This part closes a sewer crawler's hull and houses its camera lift; 200 a year, to 10 m of water. Datum: hull top above the middle axle; x forward, z up.

- Hull opening x -180 to 141, y ±35, corded; M4 threads at y ±42.5, x -186, -162, -10, 20, 55, 90, 125, 160.
- Lift shaft across x -72, z 43, in 22 mm bushes flanged at y ±38; 22 N m. Worm wheel 43.4 mm.
- Motor 36 mm, x -39 to 46, z 14.4; its bracket hangs on M4 at x -92 and -50, y ±26.
- Pivots, 8 mm spigot and M5: arms at x -35, z 14, y ±43; gas struts at x 145, z 16, y ±31.
- Ports: front lamps M14x1, y ±10.5, z 19; rear camera M16x1, z 54; fill valve M10x1, on top; lead socket M16x1.5, x -17, z 50, 30° above forward. Its 5 mm lead passes the motor.

Arms swing outside y ±49, above z 6.

Shaft, worm bracket and arm pivots all hang on this part, so I keep them in one piece, milled to 363 x 100 x 68 mm from a 370 x 105 x 75 mm block of 6061-T6. A bolted tower would add a joint to seal and to align.

A tower 76 mm wide holds the worm wheel, and a 54 mm spine ahead of it the motor. Inside, one 38 mm wide cell steps down in three levels, leaving about 1 mm over wheel and motor. The thinnest roof is 2.5 mm. At 10 m it sees 0.1 × 38² / (2 × 2.5²) = 12 MPa, far below yield.

Risers bring the arm pivots out to y 43, inside the arms' path, and two lugs at the nose carry the struts. The motor nearly fills the cell, so a side duct ahead of the worm drive takes the lead down past it.

The flange is 5 mm thick. Its side screws are countersunk, and the underside stays flat for the hull's cord.

The model, in build123d:

```python
"""Deck. z is measured from the ground here, so the brief's datum, the hull's top, lies at z = 144."""

from dataclasses import dataclass
from math import cos, radians, sin, tan
from build123d import *

X = (1, 0, 0)
Z = (0, 0, 1)
BACK = (-1, 0, 0)
DOWN = (0, 0, -1)
PITCH = {2: 0.4, 2.5: 0.45, 3: 0.5, 4: 0.7, 5: 0.8, 6: 1, 8: 1.25}
TAP_DRILL = {2: 1.6, 2.5: 2.05, 3: 2.5, 4: 3.3, 5: 4.2, 6: 5, 8: 6.8}
CLEAR = {2: 2.4, 2.5: 2.9, 3: 3.4, 4: 4.5, 5: 5.5, 6: 6.6, 8: 9}
SINK = 2.24  # ISO 10642 head, in diameters
LEAD_IN = 0.4
END_PLAY = 0.2
HULL_TOP = 144
HULL_REAR = -196
DECK_REAR, DECK_FRONT, DECK_Y, DECK_TOP = HULL_REAR, 167, 50, 149
DECK_SCREW_Y, DECK_SCREW_X, NOSE_SCREW_X = 42.5, (-186, -162, -10, 20, 55, 90, 125), 160
TOWER_REAR, TOWER_FRONT, TOWER_Y, TOWER_TOP, TOWER_CHAMFER = -139, -50, 38, 212, 2
STEP_REAR, STEP_TOP = -151, 184
RISER_FRONT, RISER_Y, RISER_TOP = -24, 43, 168
SPINE_Y, SPINE_TOP, SPINE_CHAMFER, TROUGH_Z, DECK_R = 27, 193, 7, 181, 6.5
BROW_X, HUMP_X, NOSE_X, NOSE_TOP = -56, (14, 26, 100), 122, 177
GLAND_AT, GLAND_RISE, BROW_Z = (-17, 194), 30, 206
CELL_Y, CELL_REAR, CELL_R = 19, -131, 8
CELLS = [(-57, 209.5), (-28, 203.5), (115, 177.5)]  # front end and roof of the three levels inside
DUCT_X, DUCT_Y, DUCT_TOP = (-38, -26), 24.8, 186  # takes the lift lead past the motor, ahead of the worm drive
NOSE_LAMP_Y, NOSE_LAMP_Z, DECK_VALVE_X = 10.5, 163, 92
REAR_CAMERA_Z = 198
LUG_AT, LUG_R, LUG_Y = (145, 160), 7, (26, 31)
NOSE_PAD_X, NOSE_PAD_Y, NOSE_PAD_TOP = (139, 162), 19, 150.5
LIFT_AT = (-72, 187)
GUIDE_AT = (-35, 158)
SLEEVE_SPIGOT = (8, 2)
LIFT_BUSH_D = 22
BRACKET_SCREWS = [(x, way * 26) for x in (-20, 22) for way in (-1, 1)]


@dataclass(frozen=True)
class Holes:
    """Like holes: mouths, the way in, and the drill's size and depth; then what follows the drill."""
    name: str
    at: list
    along: tuple
    d: float
    depth: float
    thread: float = 0
    pitch: float = 0
    length: float = 0
    ream: float = 0
    sink: float = 0
    seat: tuple = ()
    point: float = 118


def tapped(name, at, along, m, length, pitch=None, depth=None, **more):
    core = m - pitch if pitch else TAP_DRILL[m]
    pitch = pitch or PITCH[m]
    return Holes(name, at, along, core, depth or round(length + 1.7 * pitch, 1), thread=m, pitch=pitch, length=length, **more)


def clearance(name, at, along, m, thickness, sunk=False, **more):
    return Holes(name, at, along, CLEAR[m], thickness + 0.5, sink=SINK * m if sunk else 0, **more)


def on_face(points, z):
    return [(x, y, z) for x, y in points]


def drill(*groups):
    """Cuts holes into the part that is being built."""
    for h in groups:
        mouth = h.seat[0] if h.seat else h.thread or h.ream or h.d
        rim = [(0, 0), (h.sink / 2, 0), (mouth / 2, (h.sink - mouth) / 2)] if h.sink else [(0, 0), (mouth / 2, 0)]
        step = h.seat[1] if h.seat else h.length
        wall = [(mouth / 2, step), (h.d / 2, step)] if step else []
        tool = solid_of([*rim, *wall, (h.d / 2, h.depth), (0, h.depth + h.d / 2 / tan(radians(h.point / 2)))])
        add([Plane(p, z_dir=h.along).location * tool for p in h.at], mode=Mode.SUBTRACT)


def solid_of(outline):
    return Solid.revolve(Face(Wire.make_polygon([(r, 0, z) for r, z in outline])), 360, Axis.Z)


def side_plane(y):
    """Sketch plane with x forward and z up; its normal points to the right."""
    return Plane.XZ.offset(-y)


def slab(sketch, plane, amount, mode=Mode.ADD):
    extrude(plane * sketch, amount, dir=plane.z_dir, mode=mode)


def rounded_box(x, y, r):
    with BuildSketch() as s:
        with Locations((sum(x) / 2, sum(y) / 2)):
            RectangleRounded(abs(x[1] - x[0]), abs(y[1] - y[0]), r)
    return s.sketch


def rounded_polygon(points):
    """Corners (x, y) or (x, y, radius)."""
    with BuildSketch() as s:
        Polygon(*[p[:2] for p in points], align=None)
        for x, y, *radius in points:
            if radius:
                fillet(s.vertices().sort_by_distance((x, y, 0))[0], radius[0])
    return s.sketch


def seat(points, along, d, depth):
    """Bearing or spigot seats with their lead-in."""
    tool = solid_of([(0, 0), (d / 2 + LEAD_IN, 0), (d / 2, LEAD_IN), (d / 2, depth), (0, depth)])
    add([Plane(p, z_dir=along).location * tool for p in points], mode=Mode.SUBTRACT)


DECK_SCREWS = [(x, way * DECK_SCREW_Y) for x in DECK_SCREW_X for way in (-1, 1)]
NOSE_SCREWS = [(NOSE_SCREW_X, way * DECK_SCREW_Y) for way in (-1, 1)]
GLAND_WAY = (cos(radians(GLAND_RISE)), 0, sin(radians(GLAND_RISE)))
GLAND_MOUTH = (GLAND_AT[0], 0, GLAND_AT[1])
NOSE_LAMPS = [(NOSE_X, way * NOSE_LAMP_Y, NOSE_LAMP_Z) for way in (-1, 1)]
DECK_HOLES = [
    clearance("deck screws", on_face(DECK_SCREWS, DECK_TOP), DOWN, 4, DECK_TOP - HULL_TOP, sunk=True),
    clearance("nose screws", on_face(NOSE_SCREWS, DECK_TOP), DOWN, 4, DECK_TOP - HULL_TOP),
    tapped("fill valve", [(DECK_VALVE_X, 0, SPINE_TOP)], DOWN, 10, 9, pitch=1, depth=17),
    tapped("bracket screws", [(LIFT_AT[0] + x, y, HULL_TOP) for x, y in BRACKET_SCREWS], Z, 4, 7.2),
    *[tapped("guide arm pivot", [(GUIDE_AT[0], way * RISER_Y, GUIDE_AT[1])], (0, -way, 0), 5, 12) for way in (-1, 1)],
    *[clearance("strut pivot", [(LUG_AT[0], way * LUG_Y[1], LUG_AT[1])], (0, -way, 0), 5, LUG_Y[1] - LUG_Y[0]) for way in (-1, 1)],
    tapped("nose lamps", NOSE_LAMPS, BACK, 14, 14, pitch=1),
    tapped("rear camera", [(TOWER_REAR, 0, REAR_CAMERA_Z)], X, 16, 11, pitch=1),
    tapped("lead socket", [GLAND_MOUTH], tuple(-v for v in GLAND_WAY), 16, 10, pitch=1.5, depth=19),
]


def sleeve_seats(points, along):
    """Bored seats for the spigots of pivot sleeves."""
    seat(points, along, SLEEVE_SPIGOT[0], SLEEVE_SPIGOT[1] + END_PLAY)


def deck_pivots(way):
    return [(GUIDE_AT[0], way * RISER_Y, GUIDE_AT[1]), (LUG_AT[0], way * LUG_Y[1], LUG_AT[1])]


def spine_outline():
    lean = tan(radians(GLAND_RISE))
    brow, foot = [GLAND_AT[0] - (z - GLAND_AT[1]) * lean for z in (BROW_Z, TROUGH_Z)]
    return rounded_polygon([(STEP_REAR, HULL_TOP), (NOSE_X, HULL_TOP), (NOSE_X, NOSE_TOP), (HUMP_X[2], SPINE_TOP), (HUMP_X[1], SPINE_TOP),
                            (HUMP_X[0], TROUGH_Z, DECK_R), (foot, TROUGH_Z, DECK_R), (brow, BROW_Z), (BROW_X, TOWER_TOP),
                            (TOWER_REAR, TOWER_TOP), (TOWER_REAR, STEP_TOP), (STEP_REAR, STEP_TOP)])


def deck_plan(*steps):
    """Plan of what stands on the flange, from corners of its left side."""
    left = [(STEP_REAR, TOWER_Y, 3), *steps, (NOSE_X, SPINE_Y, 3)]
    return rounded_polygon([(x, -y, *r) for x, y, *r in left] + left[::-1])


def chamfer_along_x(x, y, z, size):
    for way in (-1, 1):
        wedge = rounded_polygon([(way * (y - size - 1), z + 1), (way * (y + 1), z + 1), (way * (y + 1), z - size - 1)])
        slab(wedge, Plane.YZ.offset(x[0]), x[1] - x[0], Mode.SUBTRACT)


with BuildPart() as deck:
    # Tower for the worm wheel, spine for the lift motor
    slab(deck_plan((TOWER_FRONT, TOWER_Y, 4), (TOWER_FRONT, SPINE_Y, DECK_R)), Plane.XY.offset(HULL_TOP), TOWER_TOP - HULL_TOP)
    slab(spine_outline(), side_plane(DECK_Y), 2 * DECK_Y, Mode.INTERSECT)
    chamfer_along_x((HUMP_X[0], NOSE_X), SPINE_Y, SPINE_TOP, SPINE_CHAMFER)
    chamfer_along_x((STEP_REAR, TOWER_FRONT), TOWER_Y, TOWER_TOP, TOWER_CHAMFER)
    # Risers for the guide arms, flange and strut lugs
    riser = deck_plan((TOWER_FRONT - 8, TOWER_Y, DECK_R), (TOWER_FRONT + 2, RISER_Y, 3), (RISER_FRONT, RISER_Y, 4), (RISER_FRONT, SPINE_Y, DECK_R))
    slab(riser, Plane.XY.offset(HULL_TOP), RISER_TOP - HULL_TOP)
    slab(rounded_box((DECK_REAR, DECK_FRONT), (-DECK_Y, DECK_Y), 4), Plane.XY.offset(HULL_TOP), DECK_TOP - HULL_TOP)
    slab(rounded_box(NOSE_PAD_X, (-NOSE_PAD_Y, NOSE_PAD_Y), 4), Plane.XY.offset(DECK_TOP), NOSE_PAD_TOP - DECK_TOP)
    lug = rounded_polygon([(LUG_AT[0] - LUG_R, DECK_TOP), (LUG_AT[0] + LUG_R, DECK_TOP),
                           (LUG_AT[0] + LUG_R, LUG_AT[1] + LUG_R, LUG_R - 1), (LUG_AT[0] - LUG_R, LUG_AT[1] + LUG_R, LUG_R - 1)])
    for y in (LUG_Y[1], -LUG_Y[0]):
        slab(lug, side_plane(y), LUG_Y[1] - LUG_Y[0])
    for front, roof in CELLS:
        slab(rounded_box((CELL_REAR, front), (-CELL_Y, CELL_Y), CELL_R), Plane.XY.offset(HULL_TOP), roof - HULL_TOP, Mode.SUBTRACT)
    slab(rounded_box(DUCT_X, (0, DUCT_Y), 5.5), Plane.XY.offset(HULL_TOP), DUCT_TOP - HULL_TOP, Mode.SUBTRACT)
    for way in (-1, 1):
        seat([(LIFT_AT[0], way * TOWER_Y, LIFT_AT[1])], (0, -way, 0), LIFT_BUSH_D, TOWER_Y)
        sleeve_seats(deck_pivots(way), (0, -way, 0))
    drill(*DECK_HOLES)

result = deck.part
```
